Two of these hold an upright cable trough to the side of a robot's column; that makes 240 a year. Datum is the column's face, on the trough's centre line.

The trough is a U of 1.5 mm steel sheet, 65 wide inside and 80 deep. Its open side faces the column and its edges touch it. At each bracket it has a Ø4.5 hole in either flank, 22 from the column. The column's wall is 8 mm steel with two M5 threads per bracket, 28 apart across the trough.

Leads run up inside the trough, no nearer than 25 to the column and 11 to either flank. The trough also holds the end of a drag chain of about 1 kg that moves with the lift. A fitter must be able to take the trough off with the leads in place.

The trough closes over its own fixing, so the bracket goes on the column first and the trough is then screwed to it from the sides.

That makes it a small U, open away from the column. Its back is 65 mm wide, the trough's inside width, with two Ø5.5 holes 28 mm apart for M5. The legs are 32 mm long and lie flat against the flanks, 7 mm clear of the leads. Each has an M4 thread 22 mm from the back, in line with the trough's holes.

I take S235 sheet of 4 mm, so that the M4 thread has a full diameter of depth without a nut that nobody could reach. The strip is 30 mm wide, laser-cut, bent twice round a 4 mm inner radius, and then tapped.

The model, in CadQuery:

```python
"""Trough bracket."""

import cadquery as cq


def both(v, about=0):
    return (about - v, about + v)


CLEAR = {3: 3.4, 4: 4.5, 5: 5.5, 6: 6.6, 8: 9, 10: 11, 12: 13.5, 14: 15.5}  # ISO 273 medium
TROUGH_X = (-110, -42)
TROUGH_T = 1.5
TROUGH_W = TROUGH_X[1] - TROUGH_X[0]
BRACKET_T = 4
BRACKET_W = 30
BRACKET_LEG = 32
BRACKET_HOLES = both(14)
BRACKET_TAP = 22


def channel(width, leg, t, r, length):
    """A U of sheet: its back on y = 0, its legs toward +y."""
    inside = (
        cq.Workplane("XY", origin=(0, t, 0))
        .box(width - 2 * t, leg, length, centered=(True, False, True))
        .edges("|Z and <Y")
        .fillet(r)
    )
    return (
        cq.Workplane("XY")
        .box(width, leg, length, centered=(True, False, True))
        .edges("|Z and <Y")
        .fillet(r + t)
        .cut(inside)
    )


BRACKET_SPAN, BRACKET_R = TROUGH_W - 2 * TROUGH_T, BRACKET_T

back_holes = (
    cq.Workplane("XZ")
    .pushPoints([(x, 0) for x in BRACKET_HOLES])
    .circle(CLEAR[5] / 2)
    .extrude(2 * BRACKET_T, both=True)
)
leg_holes = (
    cq.Workplane("YZ")
    .center(BRACKET_TAP, 0)
    .circle(4 / 2)
    .extrude(BRACKET_SPAN, both=True)
)

result = (
    channel(BRACKET_SPAN, BRACKET_LEG, BRACKET_T, BRACKET_R, BRACKET_W)
    .cut(back_holes)
    .cut(leg_holes)
)
```
